A 220 g battery, 72 mm long and 35 mm wide, is strapped on a quadcopter's flat aluminium deck. It must not slide, and it must not touch the screw heads. Design the layer between them. Positions are from the craft's middle, y to the tail.

The battery's middle lies at y 22. The deck is 32 mm wide there, and 37 mm at the two screws, with windows 20 mm wide: three of 15 mm length at y -15, 3 and 21, and one of 19 mm at y 48. Screw heads of 5.7 mm diameter, 1.65 mm high, stand at x ±14, y 33.5. A camera mount ends at y -29, and a cable tie crosses the deck from y 62.7.

At full thrust the battery presses down with 17 N. Batteries are swapped after every flight, outdoors. We need 300 a year, as light as possible.

Grip and a soft seat both point to rubber. Self-adhesive sheet needs no other fixing, and laser cutting needs no tool at this volume.

Thickness comes from the screw heads: 3 mm of rubber holds the battery 1.35 mm above them. The 17 N spreads over the roughly 900 mm² of rubber under the battery, about 0.02 MPa, so the pad hardly sinks and that gap stays.

The pad is 29 mm wide, 1.5 mm inside the deck's edge on each side. It runs from y -26 to 61, between the camera mount and the cable tie. That is longer than the battery, which can be slid a little to trim the balance. At the two screws the sides step in to 10.8 mm from the centre, 0.35 mm clear of the heads.

Over the deck's windows the rubber would rest on nothing, so I cut the same windows through the pad. That saves about 4 g.

The part in FreeCAD (millimetres):

```python
"""Battery pad."""

import math

import FreeCAD as App
import Part
from FreeCAD import Vector

DECK_WINDOWS = [(-15, 20, 15, 3), (3, 20, 15, 3), (21, 20, 15, 3), (48, 20, 19, 3)]
PAD_T, PAD_HALF, PAD_FRONT, PAD_BACK = 3, 14.5, -26, 61  # it holds the battery 1.35 clear of the deck's screw heads
PAD_OUTLINE = [(PAD_HALF, PAD_FRONT, 3), (PAD_HALF, 28.5, 1), (10.8, 31, 2), (10.8, 36, 2), (PAD_HALF, 38.5, 1), (PAD_HALF, PAD_BACK, 3)]


def rounded(corners):
    """A face through corners (x, y, radius)."""
    points = [Vector(x, y, 0) for x, y, _ in corners]
    arcs = []
    for i, (x, y, radius) in enumerate(corners):
        corner = points[i]
        back = (points[i - 1] - corner).normalize()
        ahead = (points(i + 1) if callable(points) else points[(i + 1) % len(points)]) - corner
        ahead.normalize()
        half = back.getAngle(ahead) / 2
        inward = (back + ahead).normalize()
        setback = radius / math.tan(half)
        middle = corner + inward * (radius / math.sin(half) - radius)
        arcs.append((corner + back * setback, middle, corner + ahead * setback))
    edges = []
    for i, (start, middle, end) in enumerate(arcs):
        edges.append(Part.Arc(start, middle, end).toShape())
        edges.append(Part.LineSegment(end, arcs[(i + 1) % len(arcs)][0]).toShape())
    return Part.Face(Part.Wire(edges))


def symmetric(corners):
    """The same from the corners of its +x half."""
    return rounded(corners + [(-x, y, r) for x, y, r in reversed(corners)])


def windows(rows):
    return [symmetric([(width / 2, y - length / 2, radius), (width / 2, y + length / 2, radius)]) for y, width, length, radius in rows]


pad = symmetric(PAD_OUTLINE).extrude(Vector(0, 0, PAD_T))
pad = pad.cut([window.extrude(Vector(0, 0, PAD_T)) for window in windows(DECK_WINDOWS)])

result = pad
Part.show(result)
```
